- Links the pivot ring of a swinging track unit to its wheel frame.
- Datum: the pivot axis; first number toward the nose, second up.
- Welded to it: the pivot ring, 210 mm outside, at (0, 0); 40 mm cross bars at (235, −125) and (−18, −215); a strut post with a 22 mm spigot at (368, −85).
- Two stop seats stand on its face, from the ring out to (−175, −31) and (−31, −175). They bring in 2,000 N m.
- The strut pushes with 3 kN, nearly level, 46 mm from the arm's mid-plane.
- Wheels turn in the same plane: 130 mm at (88, −242), (233, −242) and (378, −220); 200 mm at (−177, −207); 160 mm at (482 to 532, −108).
- An M12 flange bolt behind it at (330, −128) must be reached with a socket.
- Mud and stones. 120 a year.

All the connections lie in one plane between turning wheels, so the arm is a flat plate: S355, 12 mm, laser-cut and welded.

The outline wraps the ring with a 20 mm border and runs round both cross bars. A tail reaches forward to the strut post, and a small ear behind the ring backs the upper stop seat. Two round bites, 8 mm larger in radius than the wheels, clear the nearest roller and the large rear wheel. Between the ring and the roller's bite 79 mm of plate remains.

The strut bends the tail across the plate: 3 kN × 46 mm = 140 N m. At the 30 mm socket hole the tail is 90 mm deep, so 60 mm carries it at about 100 MPa. The stops' 2,000 N m is only 19 kN round the ring's 660 mm weld.

Holes for ring, bars and post have 0.3 mm of play for welding, and the rims are broken by 0.3 mm for the paint.

The part in CadQuery (millimetres):

```python
"""Inner arm."""

import math
import cadquery as cq

WELD_GAP = 0.3
EDGE_BREAK = 0.3  # filed at the bench on the cut edges of plates that are too large to tumble
PIVOT_Z = 345
SWING = [-25, 15]  # nose down, to clear the head of a stair, and nose up
CARCASS = 14
TREAD = 24
GROUND = CARCASS + TREAD - PIVOT_Z  # inside of the lower run
ROLLER_R = 65
HEEL_R = 100
ROLLERS = [(378, -220), (233, GROUND + ROLLER_R), (88, GROUND + ROLLER_R)]
HEEL = (-177, GROUND + HEEL_R)
BARS = [(235, -125), (-18, -215)]
BAR_D = 40
ARM_T = 12
DAMPER_UNIT = (368, -85)
POST_SPIGOT = 22
STOP_ANGLE = 220
STOP_R = 147
STOP_H = 30
STOP_LUG = (55, 76, 20)
STOP_SEAT_T = 12
STOP_FOOT = STOP_LUG[2] / 2 + STOP_H  # from the middle of the lug to a buffer's seat, as they meet
GUIDES = (410, 330)
GUIDE_B = -128
RING_D = 210


def polar(middle, radius, degrees):
    angle = math.radians(degrees)
    return middle[0] + radius * math.cos(angle), middle[1] + radius * math.sin(angle)


def belt(circles):
    """The outline of a belt round circles (middle, radius), which are listed anticlockwise."""
    leave = []
    for (a, ra), (b, rb) in zip(circles, circles[1:] + circles[:1]):
        leave.append(math.degrees(math.atan2(b[1] - a[1], b[0] - a[0]) - math.acos((ra - rb) / math.dist(a, b))))
    outline = cq.Workplane("XY").moveTo(*polar(*circles[-1], leave[-1]))
    for (middle, radius), start, end in zip(circles, leave[-1:] + leave[:-1], leave):
        first, mid, last = (polar(middle, radius, start + (end - start) % 360 * f) for f in (0, 0.5, 1))
        outline = outline.lineTo(*first).threePointArc(mid, last)
    return outline.close()


# backs the upper stop seat
ear = (
    cq.Location((0, 0, 0), (0, 0, 1), STOP_ANGLE - SWING[1])
    * cq.Location((STOP_R + 15, -STOP_FOOT - STOP_SEAT_T / 2, 0))
).toTuple()[0][:2]

body = belt([((0, 0), RING_D / 2 + 20), (ear, 12), (BARS[1], 34), (BARS[0], 40)]).extrude(ARM_T / 2, both=True)
nose = belt([(BARS[0], 38), ((GUIDES[1], GUIDE_B), 30), (DAMPER_UNIT, 24)]).extrude(ARM_T / 2, both=True)
clearance = (
    cq.Workplane("XY")
    .moveTo(*ROLLERS[2])
    .circle(ROLLER_R + 8)
    .moveTo(*HEEL)
    .circle(HEEL_R + 8)
    .extrude(ARM_T, both=True)
)

arm = (
    body.union(nose)
    .cut(clearance)
    .faces("|Z")
    .edges()
    .chamfer(EDGE_BREAK)
    .faces(">Z")
    .workplane(origin=(0, 0, 0))
    .pushPoints([(0, 0)])
    .hole(RING_D + WELD_GAP)
    .pushPoints(BARS)
    .hole(BAR_D + WELD_GAP)
    .pushPoints([DAMPER_UNIT])
    .hole(POST_SPIGOT + WELD_GAP)
    .pushPoints([(GUIDES[1], GUIDE_B)])
    .hole(30)  # lets a socket reach a guide screw
)

result = arm
```
